A work fixture stands above the moving table of a small robot, so that its air cylinder and valves have room underneath. Two equal supports carry it, 112 mm apart along the travel.

- Table top to fixture underside: 28.5 mm
- Two M4 screws, 40 mm apart across the travel, pass down from the fixture through each support into the table
- Fixture and product are level only if both supports have the same height
- Worst load: the axis runs into its end buffer and pushes the fixture along the travel with 500 N, shared by both
- Needed: 400 a year

Milled flat bar is enough: 6061-T6, 70 × 10 mm, standing 28.5 mm high, with two plain 4.5 mm holes. The screws clamp the whole stack, so the supports need no threads.

The buffer load acts across the 10 mm thickness. Each support takes 250 N and bends between table and fixture with 250 × 28.5/2 = 3560 N mm. With the holes taken off, 61 mm of width remain, and the stress is 3560/(61 × 100/6) = 3.5 MPa.

The length gives the fixture a wide footing across the travel, 15 mm beyond each screw. A pair of round spacers would leave it on four small spots.

The height is the one dimension that matters. Both ends are milled square, and a pair should come from the same setting.

CAD program (FreeCAD, mm):

```python
"""Riser."""

import FreeCAD as App
import Part
from FreeCAD import Vector


def both(half, middle=0):
    return middle - half, middle + half


CLEARANCE = {3: 3.4, 4: 4.5, 5: 5.5, 6: 6.6, 8: 9}
DECK = 115
SHELL_T = 1.5
DECK_GAP = 10
BED_TOP = DECK - SHELL_T - DECK_GAP
RAILS = {15: (15, 10, 40, 4.5, 16, 4, 32, 42.1, 26.7, 20, 25, 4), 12: (12, 8, 25, 4.5, 13, 3, 27, 34.7, 21.7, 15, 20, 3.5), 9: (9, 6.5, 20, 3.5, 10, 2, 20, 39.9, 29.9, 16, 15, 3),
         "12 long": (12, 8, 25, 4.5, 13, 3, 27, 45.4, 32.4, 20, 20, 3.5)}
SEAT_DEEP = 3
BLOCK_TOP = RAILS[15][4] - SEAT_DEEP
CARRIAGE_T = 6
SADDLE_H = 15
SADDLE_TOP = BLOCK_TOP + CARRIAGE_T + SADDLE_H
TABLE_T = 8
TABLE_Z = BED_TOP + SADDLE_TOP
FIXTURE_Z = 174
RISER_L = 70
RISER_T = 10
RISER_SCREW_X = both(20)
RISER_H = FIXTURE_Z - TABLE_Z - TABLE_T


riser = Part.makeBox(RISER_L, RISER_T, RISER_H, Vector(-RISER_L / 2, -RISER_T / 2, 0))
for x in RISER_SCREW_X:
    riser = riser.cut(Part.makeCylinder(CLEARANCE[4] / 2, RISER_H, Vector(x, 0, 0)))

result = riser
Part.show(result)
```
